Job: to carry one end of an electronics tray across the inside of a robot's hull.

- The hull walls are flat, upright and 600 mm apart. Each has two 6.6 mm holes, 24 mm apart horizontally and 22 mm below the brace's top face. Once the brace is in place, only the outside of the wall can be reached.
- Two rubber mounts stand on the top face, 222 mm to each side of the middle. Each has an M6 stud that points down.
- The tray weighs about 8 kg and rests on four mounts, two on each brace. With jolts of five times its weight, each mount presses with 100 N.
- A chain cover rises to 60 mm below the top face.
- The air inside can be damp.

We need 40 a year.

Two loads of 100 N, each 78 mm from a wall, bend the brace with 7.8 Nm. A flat strip 54 mm wide and 2 mm thick would reach 217 MPa and sag. Folding the long edges down turns the same sheet into a channel 26 mm deep, and the stress falls to about 11 MPa.

I cut it from 2 mm mild steel and fold it. Both ends are turned down into tabs that lie flat against the walls, 34 mm deep, which covers the holes at 22 mm. The side flanges have sloping ends, which keep them clear of the tabs.

Nobody can hold a nut inside, so press-in M6 nuts sit in the tabs and take screws from outside the wall. The same nuts under the top face take the studs of the mounts. Zinc plating protects the brace against damp.

The part in CadQuery (millimetres):

```python
"""Brace."""

from math import sqrt
import cadquery as cq

BEND_RELIEF = 1
CLINCH = {4: (5.4, 7.9, 2), 6: (8.7, 11, 4)}  # shank, body, height
TUB_HALF = 300
BRACE_W = 54
BRACE_H = 24
BRACE_T = 2
BRACE_TAB = 34
BRACE_SCREW_PITCH = 24
MOUNT_X = 222

BEND_R = 2 * BRACE_T  # outside radius, the inside one is BRACE_T
FLAT_X = TUB_HALF - BEND_R
FLAT_Y = BRACE_W / 2 - BEND_R


def bend(plane, start, half_length):
    """A quarter bend from the edge of the web down to a flange."""
    inner, outer = BRACE_T / sqrt(2), BEND_R / sqrt(2)
    return (
        cq.Workplane(plane)
        .moveTo(start, 0)
        .threePointArc((start + outer, outer - BEND_R), (start + BEND_R, -BEND_R))
        .lineTo(start + BRACE_T, -BEND_R)
        .threePointArc((start + inner, inner - BEND_R), (start, -BRACE_T))
        .close()
        .extrude(half_length, both=True)
    )


web = cq.Workplane("XY").rect(2 * FLAT_X, 2 * FLAT_Y).extrude(-BRACE_T)

end_flange = (
    cq.Workplane("XY", origin=(TUB_HALF - BRACE_T / 2, 0, -BRACE_TAB))
    .rect(BRACE_T, BRACE_W - 2 * BRACE_T)
    .extrude(BRACE_TAB - BEND_R)
)

# the ends of the side flanges slope in by 16 over their height
bottom_x = TUB_HALF - BRACE_T - 16
top_x = TUB_HALF - BRACE_T - 16 * (BEND_R - BRACE_T) / BRACE_H
side_flange = (
    cq.Workplane("XZ", origin=(0, BRACE_W / 2, 0))
    .polyline([
        (-top_x, -BEND_R),
        (top_x, -BEND_R),
        (bottom_x, -BRACE_T - BRACE_H),
        (-bottom_x, -BRACE_T - BRACE_H),
    ])
    .close()
    .extrude(BRACE_T)
)

brace = web
for part in (
    bend("XZ", FLAT_X, FLAT_Y - BEND_RELIEF),
    bend("YZ", FLAT_Y, FLAT_X - BEND_RELIEF),
    end_flange,
    side_flange,
):
    # the left end is the right one turned half round
    brace = brace.union(part).union(part.rotate((0, 0, 0), (0, 0, 1), 180))

screw_holes = (
    cq.Workplane("YZ", origin=(0, 0, 12 - BRACE_TAB))
    .rarray(BRACE_SCREW_PITCH, 1, 2, 1)
    .circle(CLINCH[6][0] / 2)
    .extrude(TUB_HALF + 1, both=True)
)
mount_holes = (
    cq.Workplane("XY")
    .rarray(2 * MOUNT_X, 1, 2, 1)
    .circle(CLINCH[6][0] / 2)
    .extrude(4, both=True)
)

result = brace.cut(screw_holes).cut(mount_holes)
```
